At the end of each cut, the slicer's carriage runs against two bumpers, one at each edge of the plastic board. We need 16,000 a year.

The board has a keyhole in its underside: a 12 mm round hole, with an 8 mm wide slot running 16 mm outward from the hole's centre to the board's edge. A metal deck closes it below. From deck to keyhole roof is 12 mm, of which the lower 3.5 mm is open space under the board.

The carriage's end face strikes the slot side-on. It covers 12.9 to 22.5 mm outward from the hole's centre, and its outer part starts 4 mm above the deck. It must halt 4.1 mm from the slot's centreline.

Each bumper takes a steady 75 N plus a blow of 0.15 J, and may give 2 mm. It meets juice and hot water, and should go in by hand.

A blow calls for something firm that still gives, and the keyhole can do the fastening. The bumper is injection moulded in TPU, with a round bead that cannot pull out through the slot and a bar that takes the hit. The deck shuts it in, so it needs no screw.

Bead and bar are 12.2 and 8.2 mm across at the foot, 0.1 mm a side larger than the keyhole. A 0.5° taper helps it start. The bar's face then stands 4.1 mm from the centreline, where the carriage has to stop.

The bar reaches 22.5 mm from the bead's centre, to cover the carriage's full end face. Its height of 11.6 mm leaves 0.4 mm under the roof.

Three round cores from below, 8.6 mm deep, avoid a thick lump that would sink, and leave a 3 mm top. The give under a full blow has to be tested.

The model, in OpenSCAD:

```openscad
// Bumper. Pushed into the board's keyhole from below, and shut in by the base's deck.

$fn = 96;

GUIDE_W = 109;
BUMPER_T = 8;
BUMPER_H = 11.6;
BUMPER_TIGHT = 0.1;
BEAD_D = 12;
BEAD_Y = 32;
BUMPER_CORES = [[0, 6], [9.5, 3], [17, 3]];  // place from the bead, and diameter

FILLET = 0.8;
BODY_TAPER = 0.5;
CORE_TAPER = 1;
eps = 0.01;

// A round bead, and a bar along x, narrowing upwards.
module keyhole(length, tight = 0) {
    bead_r = BEAD_D / 2 + tight;
    bar_y = BUMPER_T / 2 + tight;
    slope = tan(BODY_TAPER);
    inset = BUMPER_H * slope;

    // centre of the fillet between bead and bar
    neck_y = bar_y + FILLET;
    neck_x = sqrt(pow(bead_r + FILLET, 2) - pow(neck_y, 2));

    cylinder(h = BUMPER_H, r1 = bead_r, r2 = bead_r - inset);

    hull()
        for (x = [0, length - FILLET], side = [-1, 1])
            translate([x, side * (bar_y - FILLET), 0])
                cylinder(h = BUMPER_H, r1 = FILLET, r2 = FILLET - inset);

    for (side = [0, 1])
        mirror([0, side, 0])
            difference() {
                linear_extrude(BUMPER_H)
                    polygon([[0, 0], [neck_x, 0], [neck_x, neck_y]]);
                translate([neck_x, neck_y, -eps])
                    cylinder(
                        h = BUMPER_H + 2 * eps,
                        r1 = FILLET - eps * slope,
                        r2 = FILLET + inset + eps * slope
                    );
            }
}

// A tapered core with a rounded top, reaching below the bumper.
module core(d) {
    top = BUMPER_H - 3;
    below = FILLET + 0.2;
    r_low = d / 2 + below * tan(CORE_TAPER);
    r_top = d / 2 - top * tan(CORE_TAPER);

    rotate_extrude()
        intersection() {
            offset(r = FILLET)
                offset(delta = -FILLET)
                    polygon([
                        [-r_low, -below], [r_low, -below],
                        [r_top, top], [-r_top, top]
                    ]);
            translate([0, -below - 1])
                square([d, top + below + 2]);
        }
}

difference() {
    keyhole(GUIDE_W / 2 - BEAD_Y, BUMPER_TIGHT);
    for (c = BUMPER_CORES)
        translate([c[0], 0, 0])
            core(c[1]);
}
```
